Design the clockwise propeller (seen from above) that sits on an upright motor in a 65 g toy quadcopter; it lifts 0.16 N in hover at about 19,000 rpm and 0.22 N at 23,000 rpm, for no more than about 1 mN m in hover and 2 mN m at peak. The plain steel shaft is 1.0 mm across and stands 5 mm out of the motor's face; the housing round it rises 0.9 mm over that face, and blades should clear it by 2 mm. The wing's front edge lies 12.7 mm ahead of the shaft, and to spare fingers the blades should sweep no more than 20 mm past it. Children will fly it into walls, so it should bend before it breaks. Yearly need: 100,000.

Low hover torque calls for a large disc, so two blades fill 61 mm of the 65 that the limit at the wing's edge allows. Pitch falls from 19 degrees at 7 mm radius to 9 at the tip, as the blade's speed rises outward.

PP bends in a crash, and injection moulding gives the twist for nothing. The blades are 0.75 mm thick so that the melt reaches the tips. At 23,000 rpm a blade of about 0.13 g, centred near 16 mm, pulls with 12 N on some 2.2 mm² at its root, which is 5 to 6 MPa and easy for PP.

Only a press fit holds and drives the hub. The bore is 0.95 mm, held to ±0.03, so it is always 0.02 to 0.08 mm tight. Peak torque asks for 2 mN m / 0.5 mm = 4 N of friction. The bore is 4.1 mm deep, so the shaft meets its floor with the hub 0.9 mm over the motor. The blades' middle lies 4.2 mm up the hub, which leaves 2 mm under their lowest edge.

The model, in CadQuery:

```python
"""Upper propeller A, clockwise seen from above. z runs up the shaft from the blades' middle, 5.1 mm over the motor's face."""

import math
import cadquery as cq

SHAFT_OUT = 5
HUB_GAP, HUB_D, HUB_STEM_D, HUB_H = 0.9, 4.2, 3.6, 6.4
HUB_BORE = 0.95
HUB_BORE_L = SHAFT_OUT - HUB_GAP
PROP_D, CAMBER, SWEEP = 61, 0.05, 0.22
UPPER_BLADE_AT = 4.2  # from the hub's mouth: 4.2 leaves 2 mm over the motor's housing
BLADE_T = 0.75  # thick enough to fill out to the tips
BLADE = [(1.2, 2.6, 20), (3.5, 4.2, 22), (7, 8.2, 19), (11, 9.5, 16), (17, 8.6, 13), (24, 6.6, 10.5), (29.6, 4.8, 9), (PROP_D / 2, 3.6, 9)]


def tan(degrees):
    return math.tan(math.radians(degrees))


def even(rows, count):
    """Rows at even steps, on curves that pass through the given ones and never overshoot them."""
    steps = [math.hypot(b[0] - a[0], max(abs(v - u) for u, v in zip(a[1:4], b[1:4]))) for a, b in zip(rows, rows[1:])]
    rates = [[(v - u) / h for u, v in zip(a, b)] for a, b, h in zip(rows, rows[1:], steps)]
    slopes = [rates[0], *([2 * p * q / (p + q) if p * q > 0 else 0 for p, q in zip(a, b)] for a, b in zip(rates, rates[1:])), rates[-1]]
    out = []
    for i in range(count):
        s, k = i * sum(steps) / (count - 1), 0
        while k < len(steps) - 1 and s > steps[k]:
            s, k = s - steps[k], k + 1
        t, h = s / steps[k], steps[k]
        out.append([(1 + 2 * t) * (1 - t) ** 2 * a + t * (1 - t) ** 2 * h * p + t * t * (3 - 2 * t) * b + t * t * (t - 1) * h * q
                    for a, b, p, q in zip(rows[k], rows[k + 1], slopes[k], slopes[k + 1])])
    return out


def camber_line(radius, chord, pitch, hand, stations):
    """Points at the stations' lifts off the blade's middle surface; the high, leading edge of a right-hand blade on +x lies at +y."""
    c, s = math.cos(math.radians(pitch)), math.sin(math.radians(pitch))
    flat = [(u * chord - SWEEP * max(chord - HUB_D, 0), CAMBER * (0.5 - 4 * u * u) * chord + lift) for u, lift in stations]
    return [cq.Vector(radius, hand * (u * c - w * s), u * s + w * c) for u, w in flat]


def control_spline(poles):
    """The cubic B-spline of eight control points, with even knots and clamped ends."""
    p0, p1, p2, p3, p4, p5, p6, p7 = poles
    knots = [
        p0,
        p1 * (1 / 4) + p2 * (7 / 12) + p3 * (1 / 6),
        p2 * (1 / 6) + p3 * (2 / 3) + p4 * (1 / 6),
        p3 * (1 / 6) + p4 * (2 / 3) + p5 * (1 / 6),
        p4 * (1 / 6) + p5 * (7 / 12) + p6 * (1 / 4),
        p7,
    ]
    return cq.Edge.makeSpline(knots, tangents=[(p1 - p0) * 15, (p7 - p6) * 15],
                              parameters=[0, 0.2, 0.4, 0.6, 0.8, 1], scale=False)


hand = -1

blade_at, t = UPPER_BLADE_AT, BLADE_T / 2
sections = []
for radius, chord, pitch in even(BLADE, 16):
    nose = 0.5 - 0.8 * t / chord
    stations = [(-0.5, 0), (-0.5, t), (-nose, t), (-0.2, t), (0.2, t), (nose, t), (0.5, t), (0.5, 0)]
    faces = [control_spline(camber_line(radius, chord, pitch, hand, [(u, side * lift) for u, lift in stations])) for side in (1, -1)]
    sections.append(cq.Wire.assembleEdges(faces))
blade = cq.Workplane(obj=cq.Solid.makeLoft(sections))

mouth, top, r, stem = -blade_at, HUB_H - blade_at, HUB_D / 2, HUB_STEM_D / 2
hub = (
    cq.Workplane("XZ")
    .moveTo(r - 0.06, top - 1.1)
    .lineTo(r, 0)
    .lineTo(r - 0.04, -1.4)
    .lineTo(stem, -1.8)
    .lineTo(stem - 0.08, mouth)
    .lineTo(0, mouth)
    .lineTo(0, top)
    .lineTo(0.4, top)
    .lineTo(0.65, top - 0.2)
    .lineTo(0.9, top)
    .lineTo(r - 1.1, top)
    .tangentArcPoint((r - 0.06, top - 1.1), relative=False)
    .close()
    .revolve(360, (0, 0, 0), (0, 1, 0))
)
bore = cq.Workplane("XY", origin=(0, 0, mouth)).circle(HUB_BORE / 2).extrude(HUB_BORE_L)
lead_in_r = (HUB_BORE + 0.5) / 2
lead_in = cq.Workplane(obj=cq.Solid.makeCone(lead_in_r, lead_in_r - 0.3 * tan(40), 0.3, cq.Vector(0, 0, mouth), cq.Vector(0, 0, 1)))

result = (
    hub
    .union(blade)
    .union(blade.rotate((0, 0, 0), (0, 0, 1), 180))
    .cut(bore)
    .cut(lead_in)
)
```
